Fitted to a hand pipette, this clear disposable holder reaches 90 mm into a 10.8 mm bore, keeps 1250 µl at least 10 mm below the pipette's cone and shows 200, 500 and 1000 µl by eye; 50 million are needed a year, at 1.1 g or less each. Measured down from its top face, the cone's end seats 9 mm deep, 6.8 mm across and widening 0.07 mm per mm upward, within 0.03 mm on diameter, while an ejector sleeve with a bore under 8.8 mm presses on that face; mounting may take 30 N and ejection 20 N. It stands in a rack deck with 7.9 mm holes at 9 mm pitch and 75 mm free below, where it bears a 50 N push, and it also takes 0.5 N sideways at its lower end, 121 °C steam, ethanol and bleach. Tips also nest in one another.

Steam at 121 °C and the need to see the level point to clear medical polypropylene, and 50 million a year to injection moulding in one piece.

The length is 102 mm, with the rack shoulder 73.5 mm above the lower end to stay off the rack's floor. An 8.0 mm shoulder alone would carry 50 N at 40 MPa, above yield, so eight ribs reaching 8.5 mm bring it down to 20 MPa. They fade into an 8.8 mm rim that fits the 9 mm pitch.

Four rounded rings in the mouth press on the cone by 0.03 mm. There is no stop, so a slim cone just seats deeper. The bore narrows to 6.79 mm at the cone's end and grips it there too, which steadies the long tip against side load.

A full load reaches 78 mm, 15 mm below the cone. The barrel wall is only about 0.5 mm, which keeps the mass at 0.96 g. The volume marks are 0.05 mm steps facing the orifice, so the outside only widens toward the rim and leaves a one-piece cavity.

CAD program (CadQuery, mm):

```python
"""Tip; heights run up from the orifice at 0 to the top face at LENGTH."""

from math import cos, pi, radians, sin, tan
import cadquery as cq

LENGTH = 102
RIM_D = 8.8  # under the rack's pitch of 9
SHOULDER_Z = 73.5
BARREL_D = 7.2  # a nested tip's barrel clears the rings and the guide
KNEE_Z = 25  # where the barrel blends into the end cone
KNEE_D = 4.9
KNEE_R = 60
END_D = 1.1
RACK_HOLE = 7.9  # in the rack's deck
SHOULDER_D = RACK_HOLE + 0.1
SHOULDER_R = 0.3  # this cove under the shoulder centres the tip in the hole
MOUTH_D = 8.0
LEAD_IN = 1.4
SOCKET_D = 7.5
STEP_H = 0.6  # the step inside the shoulder slopes, so that it drains
STEP_R = 0.5
BARREL_BORE = 6.1
KNEE_BORE = 4.0
ORIFICE_D = 0.6
SEAT_D = 7.4  # at the rim, of the taper on which the sealing rings' crests lie
SEAT_TAPER = 0.07  # on the diameter
SEAT_DEPTH = 9  # of the seated cone's end
RINGS = 4
RING_DEPTH = 1.8
RING_PITCH = 0.6
RING_R = 0.25  # rounded, to strip off the core
RING_ROOT_R = 0.1
CONE_END_D = 6.8  # of the pipette's cone
GUIDE_PRESS = 0.01  # on the diameter; lighter than the rings', to keep ejection easy
GUIDE_D = CONE_END_D - GUIDE_PRESS
GUIDE_Z = LENGTH - SEAT_DEPTH
BORE_DRAFT = 0.5  # from the guide down to the step
SOCKET_FOOT_D = GUIDE_D - 2 * tan(radians(BORE_DRAFT)) * (GUIDE_Z - SHOULDER_Z - STEP_H)
RIBS = 8
RIB_FOOT_D = 8.5  # across their ends; the polished crests draw at 0.3 degrees
RIB_FOOT_W = 0.5  # of the crest
RIB_TOP_W = 1.0
RIB_FLANK = 30  # lean, which with the widening crest gives the flanks their draft
RIB_R = 0.15
MARKS_UL = (200, 500, 1000)
MARK_W = 0.5
MARK_H = 0.05
GATE_Z = 95.7
GATE_D = 0.5
BARREL_TAPER = (BARREL_D - KNEE_D - 2 * MARK_H * len(MARKS_UL)) / (SHOULDER_Z - KNEE_Z)
BORE_TAPER = (BARREL_BORE - KNEE_BORE) / (SHOULDER_Z - KNEE_Z)


def level(microlitres):
    """Height at which that volume stands in the barrel."""
    end_cone = pi / 12 * KNEE_Z * (ORIFICE_D**2 + ORIFICE_D * KNEE_BORE + KNEE_BORE**2)
    bore = (KNEE_BORE**3 + 12 / pi * BORE_TAPER * (microlitres - end_cone)) ** (1 / 3)
    return KNEE_Z + (bore - KNEE_BORE) / BORE_TAPER


MARK_TOPS = [level(microlitres) + MARK_W / 2 for microlitres in MARKS_UL]


def barrel_d(z):
    """The barrel's outside diameter just under that height."""
    return KNEE_D + BARREL_TAPER * (z - KNEE_Z) + 2 * MARK_H * sum(z > top for top in MARK_TOPS)


def corners(low, high):
    """Selects a half section's corners between two heights."""
    return cq.selectors.BoxSelector((-1, low, -1), (RIM_D, high, 1))


def outer_form():
    """The tip's outside, which the cavity moulds."""
    steps = [(barrel_d(z) / 2 + rise, z) for z in MARK_TOPS for rise in (0, MARK_H)]
    outline = cq.Wire.makePolygon(
        [(0, 0), (END_D / 2, 0), (KNEE_D / 2, KNEE_Z), *steps, (BARREL_D / 2, SHOULDER_Z),
         (SHOULDER_D / 2, SHOULDER_Z), (RIM_D / 2, LENGTH), (0, LENGTH)],
        close=True,
    )
    section = (
        cq.Sketch()
        .face(outline)
        .vertices(corners(KNEE_Z - 1, KNEE_Z + 1))
        .fillet(KNEE_R)
        .reset()
        .vertices(cq.selectors.NearestToPointSelector((BARREL_D / 2, SHOULDER_Z, 0)))
        .fillet(SHOULDER_R)
        .reset()
        .push([(barrel_d(z) / 2, z) for z in MARK_TOPS])
        .ellipse(MARK_H, MARK_W)
        .reset()
        .clean()
    )
    outside = cq.Workplane("XZ").placeSketch(section).revolve(360, (0, 0), (0, 1))

    profiles = []
    for z, d, width in ((SHOULDER_Z, RIB_FOOT_D, RIB_FOOT_W), (LENGTH, RIM_D, RIB_TOP_W)):
        root = width / 2 + (d - BARREL_D) / 2 * tan(radians(RIB_FLANK))
        x, y = d / 2 * cos(width / d), d / 2 * sin(width / d)
        outline = (
            cq.Workplane("XY")
            .moveTo(x, -y)
            .threePointArc((d / 2, 0), (x, y))
            .lineTo(BARREL_D / 2, root)
            .lineTo(BARREL_D / 2, -root)
            .close()
            .val()
        )
        profile = cq.Sketch().face(outline).vertices(">X").fillet(RIB_R).reset()
        profiles.append(profile.moved(cq.Location((0, 0, z))))
    rib = cq.Workplane("XY").placeSketch(*profiles).loft()
    ribs = rib.newObject(
        [rib.val().moved(cq.Location((0, 0, 0), (0, 0, 1), 360 / RIBS * i)) for i in range(RIBS)]
    )
    return outside.union(ribs)


def inner_form():
    """The room inside the tip, which the core moulds."""
    outline = cq.Wire.makePolygon(
        [(0, 0), (ORIFICE_D / 2, 0), (KNEE_BORE / 2, KNEE_Z), (BARREL_BORE / 2, SHOULDER_Z),
         (SOCKET_FOOT_D / 2, SHOULDER_Z + STEP_H), (GUIDE_D / 2, GUIDE_Z),
         (SOCKET_D / 2, LENGTH - LEAD_IN), (MOUTH_D / 2, LENGTH), (0, LENGTH)],
        close=True,
    )
    depths = [RING_DEPTH + ring * RING_PITCH for ring in range(RINGS)]
    section = (
        cq.Sketch()
        .face(outline)
        .vertices(corners(KNEE_Z - 1, KNEE_Z + 1))
        .fillet(KNEE_R)
        .reset()
        .vertices(corners(SHOULDER_Z - 1, SHOULDER_Z + 1))
        .fillet(STEP_R)
        .reset()
        .push([((SEAT_D - SEAT_TAPER * depth) / 2 + RING_R, LENGTH - depth) for depth in depths])
        .circle(RING_R, mode="s")
        .reset()
        .vertices(corners(LENGTH - depths[-1] - RING_R, LENGTH - RING_DEPTH + RING_R))
        .fillet(RING_ROOT_R)
        .reset()
    )
    return cq.Workplane("XZ").placeSketch(section).revolve(360, (0, 0), (0, 1))


gate = cq.Workplane("YZ").center(0, GATE_Z).circle(GATE_D / 2).extrude(RIM_D / 2)

result = outer_form().union(gate).cut(inner_form())
```
